A slider in a toy robot must rise and fall 4 mm once a turn, at 60 rpm. Design the piece on the crankshaft that moves it and also carries that end of the shaft.

Positions are along the shaft from the gearbox seam, plus toward the output gear. The slider is a plate from -2.3 to 1.5 with a yoke 9.0 mm high; slider and shaft can each float 0.2 mm either way. The output gear butts at 2.4. At the other end the gearbox has a 6.2 mm bearing bore from -11.6 to -14.2, and a crank disc butts at -14.6.

The steel shaft is 3 mm across and 2.5 mm over its flat. Seen from the output gear, the flat faces 116 degrees clockwise from the direction of throw.

When a limb is held, the drive gives up to 0.09 N m. Allow for 200,000 a year, greased for life.

A 4 mm stroke needs 2 mm of throw, and 0.09 N m at that throw puts 45 N on the yoke at mid-stroke. Toward the ends the lever shrinks: 30 degrees of turn from an end it is 1 mm, and a held slider takes 90 N, friction aside. A round cam spreads this better than a crank pin and lets the shaft pass straight through.

The cam is 8.7 mm across at its free end and 8.8 at its root, which leaves 0.2 to 0.3 mm in the yoke. On its thin side 0.9 mm remains round the shaft. It stands 0.9 mm past the slider on each side, so float cannot carry the yoke off it.

From the cam a 7 mm hub runs to a 6 mm journal, 3.2 mm long, which turns directly in the gearbox. No separate bearing is needed. The ends butt on gear and disc, so the shaft only keys the row.

The D-shaped bore is 0.06 mm under the shaft's size for a press fit. Moulded acetal makes cam, hub and journal at once and slides well in grease. A small blind hole cores the cam's thick side.

CAD program (CadQuery, mm):

```python
"""Eccentric."""

import math
import cadquery as cq

DRAFT = 0.6  # degrees, on cam and hub
LEAD = 0.3  # chamfer on spigots and on the bores that take a shaft
SHOULDER_Z = 68.5
ARM_SWING = 35
CRANK = (4, 55)
CRANK_D, CRANK_FLAT, CRANK_END, CRANK_PRESS = 3, 2.5, 18.6, 0.06
JOURNAL_D = 6
JOURNAL_FACES = (11.4, 14.6)
CRANK_HUB_D = 7
THROW, ECCENTRIC_D = 2, 8.8
SLIDER_FACES = (-2.3, 1.5)
CAM_FACES = (SLIDER_FACES[0] - 0.9, SLIDER_FACES[1] + 0.9)  # wider than slider and crank can float together
ARM_LEVER = 10


def polar(centre, radius, angle):
    return centre[0] + radius * math.cos(math.radians(angle)), centre[1] + radius * math.sin(math.radians(angle))


def heading(a, b):
    return math.degrees(math.atan2(b[1] - a[1], b[0] - a[0]))


def slope(angle):
    return math.tan(math.radians(angle))


SHOULDER = (0, SHOULDER_Z)
CRANK_R = ARM_LEVER * math.sin(math.radians(ARM_SWING / 2))
LINK_L = math.sqrt(math.dist(CRANK, SHOULDER) ** 2 - ARM_LEVER ** 2 + CRANK_R ** 2)
DEAD_POINT = heading(CRANK, SHOULDER) - math.degrees(math.acos(LINK_L / math.dist(CRANK, SHOULDER)))
FLAT_ANGLE = DEAD_POINT - 90  # the crankshaft's flat; like discs on its ends then stand half a turn apart


def turned(x, profile):
    """A round about the vertical axis at x, from (radius, z) points."""
    return cq.Workplane("XZ", origin=(x, 0, 0)).polyline(profile).close().revolve(360, (0, 0), (0, 1))


def flatted(d, across_flat, angle, zs):
    """A round along Z with one flat, which faces toward angle."""
    half = math.degrees(math.acos(2 * across_flat / d - 1))
    start, back, end = (polar((0, 0), d / 2, angle + turn) for turn in (half, 180, -half))
    return (
        cq.Workplane("XY", origin=(0, 0, zs[0]))
        .moveTo(*start)
        .threePointArc(back, end)
        .close()
        .extrude(zs[1] - zs[0])
    )


bottom, top = CAM_FACES
cam_r = (ECCENTRIC_D - 0.1) / 2
cam = turned(THROW, [
    (0, bottom),
    (cam_r + (top - LEAD - bottom) * slope(DRAFT), bottom),
    (cam_r, top - LEAD),
    (cam_r - LEAD, top),
    (0, top),
])

# a hub, the journal that runs in the case, and the bore that is pressed on the crankshaft
# Discs, gear and eccentric butt on one another, so the shaft only keys them.
shoulder, end = (-z for z in JOURNAL_FACES)
crank_hub = turned(0, [
    (0, bottom),
    (CRANK_HUB_D / 2 + (bottom - shoulder) * slope(DRAFT), bottom),
    (CRANK_HUB_D / 2, shoulder),
    (JOURNAL_D / 2, shoulder),
    (JOURNAL_D / 2, end + LEAD),
    (JOURNAL_D / 2 - LEAD, end),
    (0, end),
])
bore_d = CRANK_D - CRANK_PRESS
bore = flatted(bore_d, CRANK_FLAT - CRANK_PRESS, FLAT_ANGLE - 90, (-CRANK_END, CRANK_END))
lead_in = turned(0, [
    (0, top),
    (bore_d / 2 + LEAD * slope(30), top),
    (bore_d / 2, top - LEAD),
    (0, top - LEAD),
])

floor = bottom + 1.4
hole = turned(THROW + 1.9, [
    (0, top),
    (1 + (top - floor) * slope(1), top),
    (1, floor),
    (0, floor),
])

eccentric = cam.union(crank_hub).cut(bore).cut(lead_in).cut(hole)

result = eccentric
```
